A drone's landing leg is swung by a servo through a crank and a link. With the leg down, the crank must lock the linkage, so the servo bears no landing load.

Datum: the crank's turning axis, midway between two bracket cheeks whose inner faces are 38 mm apart.
- Two 6 mm stubs turn in the cheeks and enter the crank from both sides, to 3.5 mm from the middle. A 2 mm spring pin holds each, 14 mm from the middle.
- The link is 5.8 mm thick, 10 mm wide and 45 mm between eyes. Its 5 mm pin lies 15.5 mm from the axis and holds 20 mm between head and clip.
- The crank turns 184 degrees. At the end the link lies back across the turning axis, at 2.6 degrees to the crank, and must come to rest on it.
- Landing pulls the link with 1.25 kN.
- Free radius: 21.5 mm toward the bracket's web, up to the two screw heads under it.

Make 24 a year.

The link has to cross the turning axis, so no axle can run through the middle. The crank becomes a yoke: two 7 mm cheeks with a 6 mm slot between them, and a stub bore in each side.

A web under the slot joins the halves. Its top lies 5.95 mm below the centre line, just where the link's edge arrives when it lies at 2.6 degrees to the crank. The slot's floor is thus the lock, and landing load presses the link onto it. The web is 5 mm thick there.

Each stub takes 625 N. Where the 10 mm boss leaves the yoke, the middle of the bracket's cheek is 10.5 mm away: 6.6 N m on a ring of 10 and 6 mm gives 77 MPa, well below the yield of 6061-T6.

The crank is milled from both sides. I ream the stub bores in line before cutting the slot, so both stubs share one axis. Over the bosses it measures 36.8 mm, 0.6 mm clear of each cheek.

The part in build123d (millimetres):

```python
"""Crank. A yoke on two stubs, which take the landing load into the cheeks. With the leg down, the link lies on the floor of its slot."""

import math
from build123d import *

PIN_D = 5
RETRACT = 70
HORN = 27
LINK_L = 45
LINK_W = 10
PAST_CENTRE = 4
CRANK = HORN * math.sin(math.radians(RETRACT / 2))
LINK_TILT = math.degrees(math.asin(CRANK * math.sin(math.radians(PAST_CENTRE)) / LINK_L))
CRANK_FLOOR = LINK_W / 2 + (CRANK + LINK_W / 2) * math.tan(math.radians(PAST_CENTRE - LINK_TILT)) + 0.01
CRANK_W, FORK_W, FORK_SLOT = 36.8, 20, 6
STUB_D = 6
CROSS_PIN_Y = 14
Y = Vector(0, 1, 0)
Z = Vector(0, 0, 1)
LOW = (Align.CENTER, Align.CENTER, Align.MIN)
LEAD = 0.3


def sin(angle):
    return math.sin(math.radians(angle))


def cos(angle):
    return math.cos(math.radians(angle))


def polar(radius, angle):
    return radius * cos(angle), radius * sin(angle)


def tangent(point, centre, radius, side):
    """Where a line from point touches a circle."""
    dx, dy = point[0] - centre[0], point[1] - centre[1]
    x, y = polar(radius, math.degrees(math.atan2(dy, dx) + side * math.acos(radius / math.hypot(dx, dy))))
    return centre[0] + x, centre[1] + y


def facing(point, way):
    return Plane(point, z_dir=way).location


def boss(points, way, d, length, mode=Mode.ADD):
    with Locations(*[facing(point, way) for point in points]):
        Cylinder(d / 2, length, align=LOW, mode=mode)


def drill(points, way, d, depth):
    boss(points, way, d, depth, Mode.SUBTRACT)


def seat(points, way, d, depth, lead=LEAD):
    """A bore that fits, with a lead-in."""
    drill(points, way, d, depth)
    with Locations(*[facing(point, way) for point in points]):
        Cone(d / 2 + lead, d / 2, lead, align=LOW, mode=Mode.SUBTRACT)


def block(x, y, z, radius=0, about=Axis.Z, mode=Mode.ADD):
    """A box between two sizes on each axis, with its edges along one axis rounded."""
    box = Solid.make_box(x[1] - x[0], y[1] - y[0], z[1] - z[0], Plane((x[0], y[0], z[0])))
    add(box.fillet(radius, box.edges().filter_by(about)) if radius else box, mode=mode)


r, toe = LINK_W / 2, (12, -11)
with BuildPart() as crank:
    with BuildSketch(Plane.XZ):
        with Locations((CRANK / 2, 0)):
            SlotCenterToCenter(CRANK, LINK_W)
        Polygon((-r, 0), (-r, toe[1]), toe, tangent(toe, (CRANK, 0), r, 1), (CRANK, 0), align=None)
    extrude(amount=FORK_W / 2, both=True)
    boss([(0, -CRANK_W / 2, 0)], Y, LINK_W, CRANK_W)
    block((-r, CRANK + r), (-FORK_SLOT / 2, FORK_SLOT / 2), (-CRANK_FLOOR, r), mode=Mode.SUBTRACT)
    for way in (Y, -Y):
        seat([-CRANK_W / 2 * way], way, STUB_D, CRANK_W / 2)
    seat([(CRANK, -FORK_W / 2, 0)], Y, PIN_D, FORK_W)
    drill([(0, y, r) for y in (-CROSS_PIN_Y, CROSS_PIN_Y)], -Z, 2, LINK_W)

result = crank.part
```
